A washing robot's sealed hull needs a floor, nose and tail between two side plates whose inner faces are 246 mm apart. With x rearward and z up from the glass, the plates' lower edges run through (-293, 78), (-258, 48), (250, 48) and (320, 110). A 1 mm deck closes the top at z 187, slopes down at both ends from x -258 and 284, and laps over nose and tail. It has side flanges only within x ±235; beyond them its edges need support, with 1 mm for sealant.

The brush head's bracket, 100 mm wide, bolts to the nose with four M6 at y ±24, z 104 and 138, and can bring 52 N m about the vertical. The deck takes two M4 at the tail, y ±80, z 130, and two at x 264, y ±91. A 5.3 kg battery stands on the floor; a cable gland M16 and a vent M12 go through the rear slope. A strap for the rear sensors takes two M4 on that slope, at y 0, 16 and 36 mm up from its foot. The electronics shelf has its own nuts, and is held by four M4 screws that come up through the floor at x -165 and -45, y ±104, and are bedded in sealant. It works in spray; 100 a year.

The hull must be tight, so I want no seam in the floor. One 2 mm sheet of 5052, laser-cut and folded, makes nose, floor and tail with four bends across its full width. This alloy folds and welds well and stands water, and only its edges along the side plates need watertight welds.

Above the end walls the sheet runs on as four ledges, 15 mm wide, up the slopes and under the deck's edges. Their tops lie at z 185, 1 mm below the deck's underside, which leaves the sealant's bed. Notches 5 mm deep let the deck's flanges pass. Two lugs on the rear ledges reach in to the screws at y ±91.

The threads are pressed-in nuts, since 2 mm holds too little thread. At the nose the bolts lie 74 mm from the far edge of a 100 mm wide bracket, so 52 N m pulls about 350 N on each of two nuts.

The part in FreeCAD (millimetres):

```python
"""Hull pan."""

import math
import FreeCAD as App
import Part
from FreeCAD import Vector

SIDES = (-1, 1)  # left, right
X = Vector(1, 0, 0)
Y = Vector(0, 1, 0)
Z = Vector(0, 0, 1)
CLEAR = {3: 3.4, 4: 4.5, 5: 5.5, 6: 6.6, 8: 8.4, 12: 12.5}  # clearance holes
CLINCH = {3: (4.2, 6.3, 1.5), 4: (5.4, 7.9, 2), 5: (6.4, 8.7, 2), 6: (8.7, 11, 4)}  # hole, body, high
HULL_HALF, SIDE_T, PAN_T, DECK_T = 126, 3, 2, 1
INSIDE_HALF = HULL_HALF - SIDE_T
NOSE_X, TAIL_X, DECK_Z, FLOOR_Z = -293, 320, 187, 48
BROW = [(NOSE_X, 160), (-258, DECK_Z), (284, DECK_Z), (TAIL_X, 150)]
BELLY = [(NOSE_X, 78), (-258, FLOOR_Z), (250, FLOOR_Z), (TAIL_X, 110)]
DECK_FLANGE = (470, 30)
DECK_SEAM, DECK_BED = 0.5, 1  # room for the hull's tolerance and coat at each side, and over the ledges and the tail, filled with sealant; the nose is the datum
DECK_LIP = (3, 7)  # lead-in on the side and tail flanges: aside, down
PAN_TAIL_X, PAN_TOPS = TAIL_X - DECK_BED, (BROW[0][1] - 6, BROW[-1][1] - 6)
LEDGE_W, LEDGE_X, LEDGE_TONGUE = 15, DECK_FLANGE[0] / 2 + 1, 8  # the pan runs on under the deck's edges as far as its flanges, and a tongue of it past their reliefs
LEDGE_Z, LEDGE_NOTCH = DECK_Z - DECK_T - DECK_BED, DECK_LIP[0] + DECK_T + 2 * DECK_SEAM
LEDGE_SCREWS = [(264, s * 91) for s in SIDES]
TAIL_SCREW_Y, TAIL_SCREW_Z = 80, 130
SHELF_X = -105
SHELF_SCREWS = [(x, s * 104) for s in SIDES for x in (-60, 60)]
MOUNT_BOLTS = [(s * 24, z) for s in SIDES for z in (104, 138)]
REAR_SCREWS, REAR_PORT = (16, 36), (48, 45)  # up the pan's rear slope; the gland and the breather lie to either side


def outline(corners):
    """A closed outline in the XZ plane through corners (a, b), or (a, b, radius) where they are rounded."""
    points = [Vector(c[0], 0, c[1]) for c in corners]
    bends = []
    for k, (c, p) in enumerate(zip(corners, points)):
        if len(c) > 2:
            r = c[2]
            a = (points[k - 1] - p).normalize()
            b = (points[(k + 1) % len(points)] - p).normalize()
            half = a.getAngle(b) / 2
            run = r / math.tan(half)
            middle = p + (a + b).normalize() * (r / math.sin(half) - r)
            bends.append((p + a * run, middle, p + b * run))
        else:
            bends.append((p,))
    edges = []
    for a, b in zip(bends, bends[1:] + bends[:1]):
        if len(a) > 1:
            edges.append(Part.Arc(*a).toShape())
        edges.append(Part.LineSegment(a[-1], b[0]).toShape())
    return Part.Face(Part.Wire(edges))


def shifted(points, by):
    """The polyline that runs so far to the left of this one."""
    flat = [Vector(p[0], p[1], 0) for p in points]
    ways = [(b - a).normalize() for a, b in zip(flat, flat[1:])]
    lefts = [Vector(-w.y, w.x, 0) for w in (ways[0], *ways, ways[-1])]
    moved = [p + (a + b) * (by / (1 + a.dot(b))) for p, a, b in zip(flat, lefts, lefts[1:])]
    return [(p.x, p.y) for p in moved]


def folded(points, t):
    """The section of folded sheet whose metal lies left of points (right, if t is negative); inner radius = thickness."""
    near, far = list(points), shifted(points, t)
    for k, (a, b, c) in enumerate(zip(points, points[1:], points[2:]), 1):
        inward = ((b[0] - a[0]) * (c[1] - b[1]) - (b[1] - a[1]) * (c[0] - b[0])) * t > 0
        near[k], far[k] = (*near[k], abs(t) * (1 + inward)), (*far[k], abs(t) * (2 - inward))
    return outline(near + far[::-1])


def drill(point, way, d):
    """A cutter for a hole through the sheet at point, along way."""
    return Part.makeCylinder(d / 2, 10, point - way * 5, way)


DECK_HEM = TAIL_SCREW_Z - 10
DECK_LINE = [(NOSE_X, BELLY[0][1] + 6), *BROW, (TAIL_X, DECK_HEM)]
BED_LINE = shifted(DECK_LINE, -DECK_BED)
BED_START = (NOSE_X, BROW[0][1] - DECK_BED * math.dist(*BROW[:2]) / (BROW[1][0] - NOSE_X))
PAN_LINE = shifted([(LEDGE_TONGUE - LEDGE_X, DECK_Z - DECK_BED), BED_LINE[2], BED_START, *BELLY[:-1], (PAN_TAIL_X, BELLY[-1][1]), BED_LINE[4], BED_LINE[3],
                    (LEDGE_X - LEDGE_TONGUE, DECK_Z - DECK_BED)], DECK_T)
STERN_FOOT, STERN_TOP = [Vector(x, 0, z) for x, z in PAN_LINE[5:7]]
STERN_WAY = (STERN_TOP - STERN_FOOT).normalize()  # up the pan's rear slope
STERN_OUT = Y.cross(STERN_WAY)  # out of the hull
REAR_GLAND, BREATHER = [STERN_FOOT + STERN_WAY * REAR_PORT[0] - Y * (s * REAR_PORT[1]) for s in SIDES]
REAR_HOLES = [STERN_FOOT + STERN_WAY * x for x in REAR_SCREWS]

edge = INSIDE_HALF - LEDGE_W
section = folded(PAN_LINE, PAN_T)
section.translate(Vector(0, -INSIDE_HALF, 0))
pan = section.extrude(Vector(0, 2 * INSIDE_HALF, 0))

for x, top in zip((-TAIL_X, 0), PAN_TOPS):  # above its end walls only the ledges stay
    pan = pan.cut(Part.makeBox(TAIL_X, 2 * edge, DECK_Z, Vector(x, -edge, top)))
for s in SIDES:  # room for the deck's flanges and their lips
    pan = pan.cut(Part.makeBox(2 * LEDGE_X, 2 * LEDGE_NOTCH, 2 * PAN_T,
                               Vector(-LEDGE_X, s * INSIDE_HALF - LEDGE_NOTCH, LEDGE_Z - PAN_T)))

lugs = []  # lugs for the rear deck's screws
for x, y in LEDGE_SCREWS:
    root = math.copysign(edge, y)
    lugs.append(Part.makeCylinder(9, PAN_T, Vector(x, y, LEDGE_Z - PAN_T)))
    lugs.append(Part.makeBox(18, abs(root - y), PAN_T, Vector(x - 9, min(y, root), LEDGE_Z - PAN_T)))
pan = pan.multiFuse(lugs).removeSplitter()

holes = [drill(Vector(x, y, LEDGE_Z), Z, CLINCH[4][0]) for x, y in LEDGE_SCREWS]
for places, d in ((REAR_HOLES, CLINCH[4][0]), ([REAR_GLAND], 16.3), ([BREATHER], 12.3)):
    holes += [drill(p, STERN_OUT, d) for p in places]
holes += [drill(Vector(NOSE_X, y, z), X, CLINCH[6][0]) for y, z in MOUNT_BOLTS]
holes += [drill(Vector(PAN_TAIL_X, s * TAIL_SCREW_Y, TAIL_SCREW_Z), X, CLINCH[4][0]) for s in SIDES]
holes += [drill(Vector(SHELF_X + x, y, FLOOR_Z), Z, CLEAR[4]) for x, y in SHELF_SCREWS]
pan = pan.cut(holes)

result = pan
Part.show(result)
```
